A thin soft pad has to stay put on top of a hardened guide rail, over one of the rail's screw holes. This peg stands in the hole and locates the pad.

Datum: the hole's axis, with z = 0 at the floor of its counterbore.

- Rail: counterbore 6 mm in diameter and 3.1 mm deep; an M4 thread carries on below.
- Pad: 0.8 mm thick, lying on the rail's top at z = 3.1, with a 5.4 mm hole.
- A moving table passes at z = 4.2, and nothing may touch it.
- No working load beyond handling; greased, in room air.
- 1,600 a year.

This is a small stepped tube, so I turn and drill it from 17-4PH bar in one chucking, small end out. Stainless won't rust beside the greased rail.

The foot is 5.94 mm in diameter and 3.1 mm long. It fills the counterbore with 0.06 mm left for the bond, and a 0.3 mm chamfer leads it in. Above the rail it steps down to 5.4 mm to fit the pad's hole, and ends at 3.9 mm, flush with the pad. That leaves 0.3 mm to the table.

A 4.2 mm bore runs right through. The wall is still 0.6 mm at the thin end, enough for a part that only locates.

The part in OpenSCAD (millimetres):

```openscad
// Keeper peg. A hollow peg that stands in the rail's counterbore.

$fn = 96;

RAIL_BORE = 6;
RAIL_BORE_DEPTH = 3.1;
KEEPER_T = 0.8;
PEG_D = 5.4;
PEG_BORE = 4.2;
PEG_FOOT_D = RAIL_BORE - 0.06;
PEG_CHAMFER = 0.3;

module peg() {
    rotate_extrude()
        polygon([
            [PEG_BORE / 2, 0],
            [PEG_FOOT_D / 2 - PEG_CHAMFER, 0],
            [PEG_FOOT_D / 2, PEG_CHAMFER],
            [PEG_FOOT_D / 2, RAIL_BORE_DEPTH],
            [PEG_D / 2, RAIL_BORE_DEPTH],
            [PEG_D / 2, RAIL_BORE_DEPTH + KEEPER_T],
            [PEG_BORE / 2, RAIL_BORE_DEPTH + KEEPER_T]
        ]);
}

peg();
```
